Job: lead wet air up out of a compressor's oil tank into the separator above, and carry that separator, about 4 kg.

Datum: the tank's axis, z up. The tank is a horizontal cylinder, 194 mm outside and 186 mm inside, with a 42.6 mm hole in its crown. At the top waits a flange's weld neck, 42.4 mm outside, whose end face lies at z 149; it will be bored to match.

Working pressure is 10 bar, relief 12.5 bar, test 19 bar. Air passes at 1,890 l/min, measured at the intake, and at up to 95 °C. Oil that runs down the tank's inner wall should not be drawn up with it. Quantity: 1,500 a year.

A length of standard pipe suits both joints: 42.4 × 3.2 mm in P355, sawn square and painted with the tank. Its outside may vary by 0.5 mm, though, and at 42.9 mm it would not enter the tank's 42.6 mm hole. Where it measures more than 42.4 mm, the lowest 15 mm must be skimmed to that size before welding.

Pressure hardly loads it. At 19 bar the hoop stress is 1.9 × 36 / (2 × 3.2) = 11 MPa. The 3.2 mm wall is there for the welds and to hold the separator's weight without shaking.

The 36 mm bore keeps the air slow. Drawn in at 20 °C, the 1,890 l/min shrink at 10 bar and 95 °C to 1,890 / 11 × 368 / 293 = 216, and 3.6 million mm³/s through 1,018 mm² is 3.5 m/s.

The pipe is 65 mm long and its foot is at z 84, so it stands 9 mm into the tank at the crown. Oil that creeps along the tank's wall meets this collar and drips off instead of following the air up.

The part in OpenSCAD (millimetres):

```openscad
// Front riser. Its foot stands on z = 0 here, which is 84 mm above the tank's axis.

$fn = 96;

RISER_D = 42.4;
RISER_WALL = 3.2;
RISER_FOOT = 84;
FRONT_RISER = [0, 101, 168];
RISER_FLANGE_T = 10;
WELD_NECK = [58, 9];
RISER_BORE = RISER_D - 2 * RISER_WALL;

height = FRONT_RISER[2] - RISER_FOOT - RISER_FLANGE_T - WELD_NECK[1];
eps = 0.01;

difference() {
    cylinder(h = height, d = RISER_D);
    translate([0, 0, -eps])
        cylinder(h = height + 2 * eps, d = RISER_BORE);
}
```
